- Task: keep a keyed pinion tight against its seat on the end of a motor shaft.
- Datum: the pinion's outer face.
- The pinion's bore is 22 mm. The shaft ends 3 mm inside it, with an M8 thread in its centre.
- The tooth roots are 37 mm in diameter.
- The nearest other part, a guide block's flange, lies 5.5 mm beyond the datum, and the disc's edge passes over it. Nothing, screw included, may reach that far.
- Load: 870 N of thrust from helical teeth, reversing with every change of direction.
- Grease and steady vibration; taken off only to change the pinion.
- 200 a year.

It must press on the pinion and never on the shaft, or the pinion stays loose. The shaft ends 3 mm down the bore, so a spigot 2.5 mm long stops 0.5 mm short of it, and the whole force of the M8 screw goes into the pinion.

The spigot is 21.8 mm in diameter and centres the disc in the 22 mm bore. The disc is 30 mm across. That gives it a 4 mm wide ring to press on, well inside the tooth roots.

Room decides the screw: a cap head on a 5 mm disc would break the 5.5 mm limit. A countersunk M8 in an 18 mm sink lies flush, so the stack ends at 5 mm, 0.5 mm short of the guide block. The sink is 4.5 mm deep, and the spigot adds metal under it.

Tightening alone wouldn't surely keep the screw from working loose under reversing thrust and vibration. It goes in with medium-strength threadlocker, on threads cleaned of grease, in the screw and in the shaft; a hex key still undoes it when the pinion is changed. Each refitting takes clean threads and fresh threadlocker.

I turn it from free-cutting steel bar and blacken it. Both end faces have 0.5 mm chamfers.

CAD program (build123d, mm):

```python
"""Pinion retainer. Its spigot centres it in the pinion and stops short of the shaft."""

from build123d import *

ON = (Align.CENTER, Align.CENTER, Align.MIN)
CLEAR = {4: 4.5, 5: 5.5, 6: 6.6, 8: 9, 16: 17.5}
LEAD_IN = 0.5
CENTRE_THREAD = 8
COLLAR_D = 30
RETAINER_T = 5
SPIGOT_D = 21.8
SPIGOT_L = 2.5
COUNTERSINK_D = 18  # ISO 10642 M8, fitted with medium-strength threadlocker on degreased threads


def disc(d, low, high, mode=Mode.ADD):
    with Locations((0, 0, low)):
        Cylinder(d / 2, high - low, align=ON, mode=mode)


with BuildPart() as retainer:
    disc(COLLAR_D, 0, RETAINER_T)
    disc(SPIGOT_D, -SPIGOT_L, 0)
    for end in (0, -1):
        chamfer(retainer.faces().sort_by(Axis.Z)[end].edges(), LEAD_IN)
    with Locations((0, 0, RETAINER_T)):
        CounterSinkHole(CLEAR[CENTRE_THREAD] / 2, COUNTERSINK_D / 2, counter_sink_angle=90)

result = retainer.part
```
